An outdoor lantern's charging socket has to stay dry in rain and water jets, yet open with a fingernail and never lose its cover. The socket's mouth lies 25.4 mm from the housing's axis, behind a flat at 26.6 mm with an opening of 8.8 x 3.7 mm, corners 0.6 mm, centred 5.1 mm above the housing's rim. Beside it, 7 mm to one side and 5.4 mm above the rim, a 2.2 mm hole passes through the wall, which is about 1.9 mm thick there; around the flat the housing is a cone, 28.3 mm in radius at the rim and 24.7 mm at a height of 17 mm. The cover must swing well clear of the plug, and 200,000 a year are wanted.

It has to flex at every charge and seal by its own squeeze, so I press it in silicone as one piece. The plug is 9.1 x 4.0 mm, 0.15 mm tight all round in the opening, with a 0.25 mm chamfer to start it. It ends 0.1 mm short of the socket's mouth, so it seals without pushing on the socket.

The flap is an 18 x 5 mm slot shape. It lies on the flat and stands 0.8 mm proud of the cone, which gives a nail an edge to lift.

A stem 2.4 mm thick fills the 2.2 mm hole. Behind the wall it widens to a barb of 3.1 mm, then tapers into a thin tail. The assembler threads the tail through and pulls until the barb snaps out behind the wall. The flap then bends beside the stem and stays attached.

The charging plug's grip is 10.6 mm wide and reaches 5.3 mm from the opening's centre. With a stem 7 mm beside the opening, the flap bends about 4.8 mm from that centre, and even folded back by 150° its seal overlaps the grip by over 1 mm. So I set the stem at 9 mm. The folded seal then clears the grip by over 2 mm, and the flap's bend clears it by about 1 mm. I ask the housing's designer to move the hole from 7 to 9 mm too, and to cut it 0.7 mm further in, so that it still comes right through the curved wall. The barb and the stem's inner end sit 0.7 mm further in to suit. Once the barb is home, the tail is trimmed off behind it, as a screw well stands in its way.

CAD program (CadQuery, mm):

```python
"""Port cover."""

import cadquery as cq

WALL = 1.8
CAP_H = 17
CAP_R = 28.3
CAP_TOP_R = 24.7
PORT_X, PORT_Z, PORT_SILL_Z, FLAP_H, FLAP_T = -26.6, 5.1, 0.7, 5, 0.8
PORT_W, PORT_H, USB_X, STEM_Y, STEM_D = 8.8, 3.7, -25.4, 9, 2.2  # a USB micro-B socket, its mouth 1.2 behind the flat
STEM_IN = 0.7  # barb and stem reach further in, as the wall curves away beside the port


def cap_cone(offset=0):
    """The cap's outer cone, moved out by offset."""
    return (
        cq.Workplane("XZ")
        .polyline([(0, 0), (CAP_R + offset, 0), (CAP_TOP_R + offset, CAP_H), (0, CAP_H)])
        .close()
        .revolve(360, (0, 0, 0), (0, 1, 0))
    )


def behind_port():
    """The cap's cone, less the flat for the grip of a USB plug (10.6 x 8.5)."""
    grip = cq.Workplane("XY", origin=(PORT_X - 5, 0, PORT_SILL_Z)).box(5, 30, CAP_H, centered=(False, True, False))
    return cap_cone().cut(grip)


barb = (  # drawn through the wall by its tail, which is then trimmed off
    cq.Workplane("XY", origin=(USB_X + STEM_IN, STEM_Y, PORT_Z + 0.3))
    .polyline([(0, 0), (0, 1.55), (1.8, 1.55), (3.6, 0.75), (7.6, 0.75), (7.6, 0)])
    .close()
    .revolve(360, (0, 0, 0), (1, 0, 0))
    .intersect(cap_cone(-WALL))
)
flap = (
    cq.Workplane("YZ", origin=(-20, (STEM_Y - 3.5) / 2, PORT_Z))
    .slot2D(18, FLAP_H)
    .extrude(-12)
    .cut(behind_port())
)
plug = (  # plug, 0.15 tight all round
    cq.Workplane("YZ", origin=(USB_X - 0.1, 0, PORT_Z))
    .rect(PORT_W + 0.3, PORT_H + 0.3)
    .extrude(-5)
    .edges("|X")
    .fillet(0.75)
    .faces(">X")
    .edges()
    .chamfer(0.25)
)
stem = (
    cq.Workplane("YZ", origin=(USB_X + 2 + STEM_IN, STEM_Y, PORT_Z + 0.3))
    .circle(STEM_D / 2 + 0.1)
    .extrude(-5)
)
cover = flap.union(plug).union(stem).intersect(cap_cone(FLAP_T)).union(barb)

result = cover
```
